A tilting frame has to be pinned to its yoke while the machine is loaded. Your piece sits on the frame and receives the pin.

Take the frame's flat front face and its side face as datums. The pin is 17.94 mm in diameter, with a 2.5 mm chamfer at its end. It comes in from the side, parallel to the front face and 29.25 mm in front of it, and its end stops 10 mm inboard of the side face. Nothing may stand out beyond the side face, because the fixed lock passes 12 mm from it.

The frame is cast aluminium and offers two M6 threads, 13 mm deep, 14 mm inboard of the side face and 46 mm apart, evenly above and below the pin. The lock sits on a cast surface, so its height can be up to 2 mm out either way. Its distance from the front face can be out too; the frame is tilted slightly to meet the pin.

The pin pushes with 2.0 kN toward or away from the front face, and 1.4 kN along it. Dry, indoors. Quantity: six a year.

Small, loaded at one edge and made six times a year: I mill it from a block of C45 in two holdings.

The foot is 62 × 28 × 10 mm. Its screw holes are slots with 2 mm of travel each way, so the eye is set to the pin's real height and then clamped. The pin bears 10.25 mm outboard of the screws, so the 1.4 kN along the face also twists the foot: 1.4 × 10.25 / 46 = 0.31 kN across each screw, besides 0.70 kN along the slot, together 0.77 kN. Acting 29.25 mm up, it also takes 1.4 × 29.25 / 46 = 0.9 kN of clamping off one end. At 6 kN a screw, friction there would be (6 - 1.0 - 0.9) × 0.15 = 0.62 kN, and the eye would slip.

So I use two M6 × 20 screws of class 8.8, tightened to 10 N m for about 9 kN each: (9 - 1.0 - 0.9) × 0.15 = 1.07 kN, which holds. Hardened washers, 11 mm across and 1.6 mm thick, bridge the slots, and leave 8.4 mm of thread engaged in the aluminium.

The head is 30 mm wide with an 18.5 mm hole, which gives the pin 0.56 mm of play. That leaves 5.75 mm of steel on each side. Only the first 10 mm is engaged, and the pin's chamfer takes 2.5 mm of that, so I count only 7.5 mm: 2,000 / (2 × 5.75 × 7.5) = 23 MPa.

The 28 mm width centres the eye over its screws and ends it flush with the frame's side. The head's corners are rounded to 12 mm.

The part in CadQuery (millimetres):

```python
"""Lock eye. Stands on the frame's front face, y = 0. The frame's side face lies at z = -14, x runs downward, and the pin enters along +z."""

import math
import cadquery as cq

YOKE_Y = 330
ARM_Y = 242
FLOOR_Z = 985
ARM_TOP = 1752
ARM_SLOPE = math.degrees(math.atan2(YOKE_Y - ARM_Y, ARM_TOP - FLOOR_Z))
FRAME_Y = 235
LOCK_AXIS = 18
PITCH_LOCK_Z = 1716
PITCH_LOCK_Y = -(YOKE_Y - (PITCH_LOCK_Z - FLOOR_Z) * math.tan(math.radians(ARM_SLOPE)) + LOCK_AXIS / math.cos(math.radians(ARM_SLOPE)))
LOCK_EYE_W = 28
LOCK_HOLE, LOCK_SET = 18.5, 2       # the slots take up so much each way, for the locks sit on cast faces
CLEARANCE = {3: 3.4, 4: 4.5, 5: 5.5, 6: 6.6, 8: 9.0, 10: 11.0, 12: 13.5, 16: 17.5}

LOCK_EYE_H, LOCK_EYE_FOOT, LOCK_EYE_L, LOCK_EYE_SCREWS = -PITCH_LOCK_Y - FRAME_Y, 10, 62, (-46 / 2, 46 / 2)

eye = (
    cq.Workplane("XY")
    .polyline([
        (LOCK_EYE_L / 2, 0),
        (LOCK_EYE_L / 2, LOCK_EYE_FOOT),
        (15, LOCK_EYE_FOOT),
        (15, LOCK_EYE_H + 15),
        (-15, LOCK_EYE_H + 15),
        (-15, LOCK_EYE_FOOT),
        (-LOCK_EYE_L / 2, LOCK_EYE_FOOT),
        (-LOCK_EYE_L / 2, 0),
    ])
    .close()
    .moveTo(0, LOCK_EYE_H)
    .circle(LOCK_HOLE / 2)
    .extrude(LOCK_EYE_W / 2, both=True)
    .edges("|Z and >Y")
    .fillet(12)
)

slots = (
    cq.Workplane("XZ")
    .pushPoints([(x, 0) for x in LOCK_EYE_SCREWS])
    .slot2D(2 * LOCK_SET + CLEARANCE[6], CLEARANCE[6])
    .extrude(-LOCK_EYE_FOOT)
)

result = eye.cut(slots)
```
